Rental crews swap sensors in a survey drone's belly. The plate that the sensors hang from must accept different trays.
- Hangs from four rubber mounts with M4 threads, on a rectangle of 84 × 164 mm.
- Trays have M4 screws in two rows 76 mm apart; their spacing along the rows varies.
- Sensor mass is up to 5 kg. A hard landing loads the plate with about 350 N.
- Goes in and out through an opening 195 mm long and 140 wide.
- Light, corrosion-proof, and not marked by repeated screwing.
- 150 a year; no money for a press tool.

Everything that this plate needs lies in one plane, so it is laser cut from 3 mm aluminium 6061-T6, tumbled and anodised. At 100 × 180 mm it passes the belly opening.

Four 4.5 mm holes meet the rubber mounts. Eight slots, 4.5 × 25 mm and 40 mm apart, lie in the two tray rows; they take up every spacing from 19 to 141 mm. Slots of 20 mm would take up only 24–56, 64–96 and 104–136 mm, and trays between these, such as those with 60 or 100 mm, wouldn't fit. Three windows of 54 × 42 mm remove about 55 g from the middle, where nothing is screwed.

The worst case is a short tray with its screws at the inner ends of the middle slots. Each end then carries 175 N, and the moment is 175 × 72.5 mm. Beside window and slot two strips of 18.5 × 3 mm remain, 55 mm³ together, so the stress is about 230 MPa. The alloy's proof stress is about 240, so the plate holds, with little to spare.

The model, in build123d:

```python
"""Payload plate."""

from build123d import *

PAYLOAD_PLATE = (100, 180)
PAYLOAD_HOLES = (84, 164)
PAYLOAD_T = 3

with BuildPart() as plate:
    with BuildSketch():
        RectangleRounded(*PAYLOAD_PLATE, 5)
        with GridLocations(*PAYLOAD_HOLES, 2, 2):
            Circle(4.5 / 2, mode=Mode.SUBTRACT)
        with GridLocations(0, 54, 1, 3):
            RectangleRounded(54, 42, 8, mode=Mode.SUBTRACT)
        with GridLocations(76, 40, 2, 4):
            SlotOverall(25, 4.5, rotation=90, mode=Mode.SUBTRACT)
    extrude(amount=PAYLOAD_T)

result = plate.part
```
